- Needed: 40,000 a year, two for each rolling lid of a butter dish. Each joins the thin dome to a fixed pivot pin and turns on it.
- Datum: dome centre; x outward along the pivot axis.
- Dome: 0.5 mm brass, outer face at x = 49.5, with a 4.1 mm hole. Its edges pass 4.4 mm below and 5 mm behind the axis.
- Pin: plain nose of 2.35 mm diameter from x = 54 in to 49.5, the last 0.4 mm chamfered.
- Fixed sleeve: end face at x = 54. The lid needs 0.2 to 0.6 mm of total end play between its two sleeves.
- Inside the dome, stay outside x = 47.5.
- Load: 13 N across the axis. Slow hand movement, no lubricant near food.

A 0.5 mm dome wall is too thin to be a bearing, so the eye gives it length. It is turned from free-cutting brass in one chucking, so bore and spigot run true to each other.

A 4 mm spigot, 0.8 mm long, enters the dome's hole, and a 5.5 mm shoulder stops on the outer face; solder holds it. The eye then reaches out to x = 53.75, which leaves 0.25 mm to the sleeve on each side, 0.5 mm in all. Its outer end is a 7 mm collar, 1.8 mm long, which stays inside the dome's edges.

The bore is reamed to 2.5 mm, a stock size, for 0.15 mm of play. Over about 4 mm of nose the eye can lean 2 degrees, which forgives small errors in line. Bearing pressure is 13 / (2.35 × 3.85) = 1.4 MPa, low enough to run dry by hand.

The part in FreeCAD (millimetres):

```python
"""Eye. z = 0 is the face toward the sleeve."""

import FreeCAD as App
import Part
from FreeCAD import Vector

DOME_R = 49.5
SLEEVE_X = 54
BORE = 2.5
END_PLAY = 0.25
EYE_D, FLANGE_L, NECK_D = 7, 1.8, 5.5
SPIGOT_D, SPIGOT_L = 4, 0.8
EYE_X = SLEEVE_X - END_PLAY
EYE_L = EYE_X - DOME_R + SPIGOT_L
BREAK = 0.2

flange = Part.makeCylinder(EYE_D / 2, FLANGE_L)
rims = [e for e in flange.Edges if isinstance(e.Curve, Part.Circle)]
flange = flange.makeChamfer(BREAK, rims)

neck = Part.makeCylinder(NECK_D / 2, EYE_L - SPIGOT_L - FLANGE_L, Vector(0, 0, FLANGE_L))
spigot = Part.makeCylinder(SPIGOT_D / 2, SPIGOT_L, Vector(0, 0, EYE_L - SPIGOT_L))
bore = Part.makeCylinder(BORE / 2, EYE_L + 2, Vector(0, 0, -1))

eye = flange.fuse(neck).fuse(spigot).cut(bore).removeSplitter()

result = eye
Part.show(result)
```
